Each digit of a motorised hand is driven by a small screw, and a thrust bearing takes the screw's push. I need its standing half. There are five in a hand, so 500 a year.

It lies in a flat-bottomed seat 8.1 mm across. The bottom has a 4.2 mm hole in the middle for the motor's boss, and the recesses of two motor screws, each 3.7 mm across and centred 4.5 mm from the axis, on opposite sides. The screws' heads lie 0.2 mm below the bottom. The 3 mm motor shaft turns through its middle and mustn't touch it. The balls are a full row of nine, 2 mm each, on a 6 mm circle with their centres 1.75 mm above the seat. The turning half bears them from the inner side, at 70° to the plane of the row, and its back lies 3.5 mm above the seat. Its own body fills the top 1.1 mm.

The worst push is 1.7 kN, standing still, when someone leans on a straight fingertip. In use it turns at up to about 600 rpm for a second at a time, in grease.

Shared by nine balls at 70°, the push is 1,700 / (9 × sin 70°) = 200 N on each 2 mm ball. Only fully hard steel bears that without dents, so the race is 100Cr6, turned, hardened and then ground.

It is a cup. The turning half holds the balls from inside, so this one supports them from outside. The raceway's radius is 1.04 mm, 4% more than a ball's, which spreads the contact without gripping the ball. It runs up to a rim 1.1 mm high and is open toward the shaft. Greased balls can be laid in from above, with no cage to fit.

The outside is 8 mm, an easy fit in the seat. The 3.2 mm bore clears the shaft by 0.1 mm all round. Under the balls 0.75 mm of steel remains. It lies flat on the seat, except where it bridges the two screw recesses. They reach in to 2.65 mm from the axis, so balls stand over them. Take the steel there as a loose strip 1.35 mm wide across a 3.3 mm gap, with one ball's 200 N in the middle: (200 × 3.3 / 4) / (1.35 × 0.75² / 6) = 1,300 MPa. Fully hard 100Cr6 yields only above 1,700 MPa, and the rim and the supported inner edge help, so it holds. The rim stays 1.3 mm below the turning half.

The part in build123d (millimetres):

```python
"""Fixed race."""

import math
from collections import namedtuple
from build123d import *

THRUST_D = 8
THRUST_L = 3.5
RACE_T = 1.1
RACE_PCD = 6
RACE_BALL_D = 2
GROOVE_R = 1.04
CONTACT_ANGLE = 70
RACE_ROOM = 0.2  # a race clears what it isn't seated on
SHAFT_D = 3
CUT = Mode.SUBTRACT


def polar(r, angle, centre=(0, 0)):
    return centre[0] + r * math.cos(math.radians(angle)), centre[1] + r * math.sin(math.radians(angle))


def path(points, closed=True):
    """Lines through (u, v) or (u, v, corner radius)."""
    spots, corners = [Vector(p[0], p[1]) for p in points], []
    for k, (p, spot) in enumerate(zip(points, spots)):
        if len(p) < 3 or not p[2]:
            corners.append([spot])
            continue
        back, on = (spots[k - 1] - spot).normalized(), (spots[(k + 1) % len(spots)] - spot).normalized()
        half = math.radians(back.get_angle(on)) / 2
        corners.append(
            [
                spot + back * (p[2] / math.tan(half)), spot + (back + on).normalized() * (p[2] / math.sin(half) - p[2]),
                spot + on * (p[2] / math.tan(half))
            ]
        )
    edges = []
    for k, corner in enumerate(corners):
        if len(corner) == 3:
            edges.append(Edge.make_three_point_arc(*corner))
        following = corners[(k + 1) % len(corners)][0]
        if (closed or k < len(corners) - 1) and (following - corner[-1]).length > 1e-5:
            edges.append(Edge.make_line(corner[-1], following))
    return Wire(edges)


def sketch(plane, points):
    """A closed outline on a plane, facing the way the plane does."""
    face = Face(points if isinstance(points, Wire) else path(points))
    return plane * (face if face.normal_at().Z > 0 else -face)


def oblong(u0, u1, v0, v1, r=0):
    return [(u0, v0, r), (u1, v0, r), (u1, v1, r), (u0, v1, r)]


def turn(points, mode=Mode.ADD):
    """Revolves a half section in (radius, z) about Z."""
    revolve(sketch(Plane.XZ, points), Axis.Z, mode=mode)


Race = namedtuple("Race", "bore outside shoulder")  # the shoulder stands outside the balls (1) or inside them (-1)
FIXED_RACE = Race(SHAFT_D + RACE_ROOM, THRUST_D, 1)


def raceway_centre(race):
    """The centre of the raceway's arc, (radius, z) from the race's back."""
    return polar(GROOVE_R - RACE_BALL_D / 2, 90 + race.shoulder * (90 - CONTACT_ANGLE), (RACE_PCD / 2, THRUST_L / 2))


race = FIXED_RACE

r, z = raceway_centre(race)
shoulder, edge = r + race.shoulder * GROOVE_R, r - 2 * race.shoulder
with BuildPart() as ring:
    turn(oblong(race.bore / 2, race.outside / 2, 0, RACE_T))
    turn([(edge, z - GROOVE_R), (shoulder, z - GROOVE_R, GROOVE_R), (shoulder, THRUST_L), (edge, THRUST_L)], CUT)

result = ring.part
```
